The foot of a load-carrying exoskeleton rolls sideways on a fore-and-aft axis, and this part holds that axis above the foot's shank. All positions are from the axis, midway along it. A 28.8 mm long sleeve is clamped end to end by an M5 bolt, whose head has a radius of 4.75 mm. On the sleeve turns a 28 × 10 mm plate, whose lower edge is 6.5 mm down, with its corners rounded to 3 mm. A 5 mm dowel in that plate, 9 mm above the axis and projecting at both ends, must meet stops at ±21°. The shank's flat top is 12.8 mm below the axis, with two M4 threads 14 mm inboard and 4 mm either side of the middle. The leg pushes with 490 N through the ankle pivot, 38.5 mm above the axis and 13 mm ahead of its middle, from plumb to 15° forward at heel strike, in wet grit. Make 300 a year.

Space between plate and shank is short, so the part must be thin and very strong. I use 2 mm wear steel of 450 HB, laser cut, bent into a U and powder coated. At heel strike I estimate a peak of about 550 MPa, still to be tested; ordinary structural steel would yield there.

Such hard sheet cracks in tight bends. The inside radius is therefore 6 mm, three thicknesses, and the bend lines run across the rolling direction. The outer fibre stretches by 2 / (2 × 6 + 2) = 14 per cent. Above each bend 4.8 mm of flat ear remains below the bolt's centre, so that the bolt's head and the sleeve bear on flat metal.

The ears are 18 mm wide, each with a curved slot for the stop dowel. A 16.6 mm wide tail carries the two screws, and a 5 mm blend at its root lowers the stress. The bolt hole is drilled after bending, so both ears line up.

The model, in FreeCAD:

```python
"""Fork. The origin lies in the middle of the web's thickness, 11.8 mm below the roll axis; x runs along that axis, y inboard and z up."""

import math
import FreeCAD as App
import Part
from FreeCAD import Vector

THIN = 2
CLEAR = {3: 3.4, 3.5: 4, 4: 4.5, 5: 5.5, 6: 6.6, 8: 8.4}
SLOT_PLAY = 0.3
ROLL_SWING = 21
UPRIGHT_W = 28
ROLL_BOLT = 5
ROLL_STOP = 9
ROLL_STOP_D = 5
FORK_PLAY = 0.4
FORK_TAIL = 19
FORK_BLEND = 5
FORK_SCREWS = ((-4, 14), (4, 14))
FORK_R = 3 * THIN
ROLL_SEAT = 4.8  # flat ear below the roll bolt, on which its head, its nut and the sleeve bear
FORK_W = UPRIGHT_W + 2 * (FORK_PLAY + THIN)
ROLL_H = FORK_R + ROLL_SEAT

EAR_W = 18
TAIL_R = 4
EAR_R = 5
BEND_X = FORK_W / 2 - THIN - FORK_R  # where the web ends and the bend starts
BEND_Z = THIN / 2 + FORK_R  # height of the bend's axis
ALLOWANCE = math.pi / 2 * (FORK_R + 0.43 * THIN)
PIVOT_Z = THIN / 2 + ROLL_H
TIP_Z = PIVOT_Z + ROLL_STOP + 5


def polar(radius, angle, centre=(0, 0)):
    return centre[0] + radius * math.cos(math.radians(angle)), centre[1] + radius * math.sin(math.radians(angle))


# The tail's sides lie just inside the bend lines, and its blends run on into the bends.
web = BEND_X - 0.1
blend_centre = (web + FORK_BLEND, EAR_W / 2 + FORK_BLEND)
blend_angle = 180 + math.degrees(math.acos((blend_centre[0] - BEND_X) / FORK_BLEND))  # where the blend crosses the bend line


def make_web():
    """The half of the web at +x."""
    def at(x, y):
        return Vector(x, y, -THIN / 2)

    crossing = at(*polar(FORK_BLEND, blend_angle, blend_centre))
    blend_end = at(web, blend_centre[1])
    tail_centre = (web - TAIL_R, FORK_TAIL - TAIL_R)
    side_end = at(web, tail_centre[1])
    tail_end = at(tail_centre[0], FORK_TAIL)
    first, corner, last = at(0, -EAR_W / 2), at(BEND_X, -EAR_W / 2), at(0, FORK_TAIL)
    curves = [
        Part.LineSegment(first, corner),
        Part.LineSegment(corner, crossing),
        Part.Arc(crossing, at(*polar(FORK_BLEND, (blend_angle + 180) / 2, blend_centre)), blend_end),
        Part.LineSegment(blend_end, side_end),
        Part.Arc(side_end, at(*polar(TAIL_R, 45, tail_centre)), tail_end),
        Part.LineSegment(tail_end, last),
        Part.LineSegment(last, first),
    ]
    return Part.Face(Part.Wire([c.toShape() for c in curves])).extrude(Vector(0, 0, THIN))


def make_bend():
    """The part of the flat that lies in the bend, curled round it with its edges square to the sheet."""
    def cast(depth):
        def at(x, y):
            turn = math.pi / 2 * (x - BEND_X) / ALLOWANCE
            reach = depth / math.cos(turn - math.pi / 4)
            return Vector(BEND_X + reach * math.sin(turn), y, BEND_Z - reach * math.cos(turn))

        end = BEND_X + ALLOWANCE
        blend = [at(*polar(FORK_BLEND, 270 + (blend_angle - 270) * k / 8, blend_centre)) for k in range(9)]
        curve = Part.BSplineCurve()
        curve.interpolate(Points=blend, Parameters=[float(k) for k in range(9)])
        corners = [blend[-1], at(BEND_X, -EAR_W / 2), at(end, -EAR_W / 2), at(end, EAR_W / 2), blend[0]]
        edges = [Part.LineSegment(a, b).toShape() for a, b in zip(corners, corners[1:])]
        return Part.Wire(edges + [curve.toShape()])

    wedge = Part.makeLoft([cast(0.9 * FORK_R * math.cos(math.pi / 4)), cast(FORK_R + THIN + 1)], True, True)
    base, axis = Vector(BEND_X, 30, BEND_Z), Vector(0, -1, 0)
    tube = Part.makeCylinder(FORK_R + THIN, 60, base, axis).cut(Part.makeCylinder(FORK_R, 60, base, axis))
    return tube.common(wedge)


def make_ear():
    ear = Part.makeBox(THIN, EAR_W, TIP_Z - BEND_Z, Vector(FORK_W / 2 - THIN, -EAR_W / 2, BEND_Z))
    corners = [e for e in ear.Edges if e.CenterOfMass.z > TIP_Z - 0.01 and abs(e.Length - THIN) < 0.01]
    return ear.makeFillet(EAR_R, corners)


def stop_slot():
    """The slot in which a dowel runs while the piece turns about the roll axis, through both ears."""
    x, r = -FORK_W / 2 - 1, (ROLL_STOP_D + SLOT_PLAY) / 2

    def at(radius, angle, along=0):
        y, z = polar(radius, 90 - angle, (0, PIVOT_Z))
        a = math.radians(angle)
        return Vector(x, y + along * math.cos(a), z - along * math.sin(a))

    inner, outer, swing = ROLL_STOP - r, ROLL_STOP + r, ROLL_SWING
    curves = [
        Part.Arc(at(outer, -swing), at(outer, 0), at(outer, swing)),
        Part.Arc(at(outer, swing), at(ROLL_STOP, swing, r), at(inner, swing)),
        Part.Arc(at(inner, swing), at(inner, 0), at(inner, -swing)),
        Part.Arc(at(inner, -swing), at(ROLL_STOP, -swing, -r), at(outer, -swing)),
    ]
    return Part.Face(Part.Wire([c.toShape() for c in curves])).extrude(Vector(FORK_W + 2, 0, 0))


def make_fork():
    """A dowel in the upright runs in the slots of both ears."""
    half = make_web().multiFuse([make_bend(), make_ear()])
    fork = half.fuse(half.mirror(Vector(0, 0, 0), Vector(1, 0, 0))).removeSplitter()
    for x, y in FORK_SCREWS:
        fork = fork.cut(Part.makeCylinder(CLEAR[4] / 2, THIN + 2, Vector(x, y, -THIN / 2 - 1)))
    fork = fork.cut(stop_slot())
    bore = Part.makeCylinder((ROLL_BOLT + 0.1) / 2, FORK_W + 2, Vector(-FORK_W / 2 - 1, 0, PIVOT_Z), Vector(1, 0, 0))
    return fork.cut(bore)


result = make_fork()
Part.show(result)
```
